Background: the floor of one compartment in a hospital robot's locker. Three to a locker, 120 a year.

Requirements:
- Carries 10 kg of medicines or supplies, spread or in a tray.
- Fits a U-shaped aluminium liner, 1.5 mm thick, 495 mm wide inside and 443.5 mm deep from its back to its open mouth. It is welded to the liner's three sides; the front edge has no support.
- The front edge must offer an upright face for two foam strips, each 8 mm wide and 420 long, one for the door above and one for the door below. Their centrelines are 10 mm apart.
- On the upper two, a 3 mm plate, 48 × 195, is welded under one front corner and holds a door's stay.
- Wiped with disinfectant; nothing sharp toward the hand.
- Compartments are 330 mm apart, and the shelf should cost them little height.

The unsupported front edge decides the shape. Flat 1.5 mm sheet would hang there, so all four edges are folded down 20 mm. As a beam the front fold has 1.5 × 20³/12 = 1,000 mm⁴; with half the load, 50 N over 495 mm, it sags about 1 mm. The middle of the sheet sinks between 1 and 4 mm, depending on how firmly the welded edges hold it, which goods in a locker don't mind.

Twenty millimetres nearly suits the foam: two 8 mm strips on centrelines 10 mm apart cover 18, but the bend's outer radius of 3 mm and the lower edge's break of 0.3 leave only 16.7 flat. With the pair centred on the fold, the upper strip reaches 2 mm over the bend, where the face falls back by up to 0.8 mm; the foam is soft enough to be pressed down onto it. The other three folds lie against the liner as weld flanges, and the stay's plate is welded to the lower edges at one front corner. Of each 330 mm pitch, 310 stay clear.

The material is 5052-H32, which bends without cracking and welds to the aluminium liner. Each fold stops 3.5 mm short of the corner, so the four never collide in the press brake and the corners need no weld. The bends turn the cut edges down, away from a hand on the shelf. But a hand in the compartment below meets them, the front fold's lower edge first, and left as cut they would be square and sharp. So all the sheet's cut edges are broken 0.3 mm × 45° on both faces before it is bent, while both are easy to reach; the model notes the break and draws the edges square. The lower foam strip ends 1 mm above the fold's edge, clear of the break.

The model, in FreeCAD:

```python
"""Shelf."""

import FreeCAD as App
import Part
from FreeCAD import Vector
import math

CAB_FRONT = -212
CAB_REAR = 406
CAB_MID = (CAB_FRONT + CAB_REAR) / 2
SKIN_T = 1.5
POST_Y = -152
MOUTH_X = 260
LINER_BACK = -185
SHELF_H = 20
# Edge break 0.3 x 45 degrees, on all cut edges, both faces, before bending; drawn square
X, Y, Z = Vector(1, 0, 0), Vector(0, 1, 0), Vector(0, 0, 1)


def strip(origin, across, width, depth, t):
    """The section of bent sheet: a top with both edges folded down, and t is also the radius inside each bend."""
    outer = 2 * t
    k = math.sqrt(0.5)

    def at(u, v):
        return origin + across * u + Z * v

    def line(a, b):
        return Part.LineSegment(at(*a), at(*b)).toShape()

    def bend(a, middle, b):
        return Part.Arc(at(*a), at(*middle), at(*b)).toShape()

    left, right = outer, width - outer  # bend centres, both at -outer
    return Part.Face(Part.Wire([
        line((0, -depth), (0, -outer)),
        bend((0, -outer), (left - outer * k, -outer + outer * k), (left, 0)),
        line((left, 0), (right, 0)),
        bend((right, 0), (right + outer * k, -outer + outer * k), (width, -outer)),
        line((width, -outer), (width, -depth)),
        line((width, -depth), (width - t, -depth)),
        line((width - t, -depth), (width - t, -outer)),
        bend((width - t, -outer), (right + t * k, -outer + t * k), (right, -t)),
        line((right, -t), (left, -t)),
        bend((left, -t), (left - t * k, -outer + t * k), (t, -outer)),
        line((t, -outer), (t, -depth)),
        line((t, -depth), (0, -depth)),
    ]))


def other_end(y, about):
    return 2 * about - y


POST_REAR = other_end(POST_Y, CAB_MID)


def pan(x0, x1, y0, y1, depth):
    """A sheet under z = 0 with all four edges folded down and open corners."""
    ease = 2 * SKIN_T + 0.5
    along_y = strip(Vector(x0, y0 + ease, 0), X, x1 - x0, depth, SKIN_T).extrude(Y * (y1 - y0 - 2 * ease))
    along_x = strip(Vector(x0 + ease, y0, 0), Y, y1 - y0, depth, SKIN_T).extrude(X * (x1 - x0 - 2 * ease))
    return along_y.fuse(along_x).removeSplitter()


shelf = pan(LINER_BACK + SKIN_T, MOUTH_X, POST_Y + SKIN_T, POST_REAR - SKIN_T, SHELF_H)

result = shelf
Part.show(result)
```
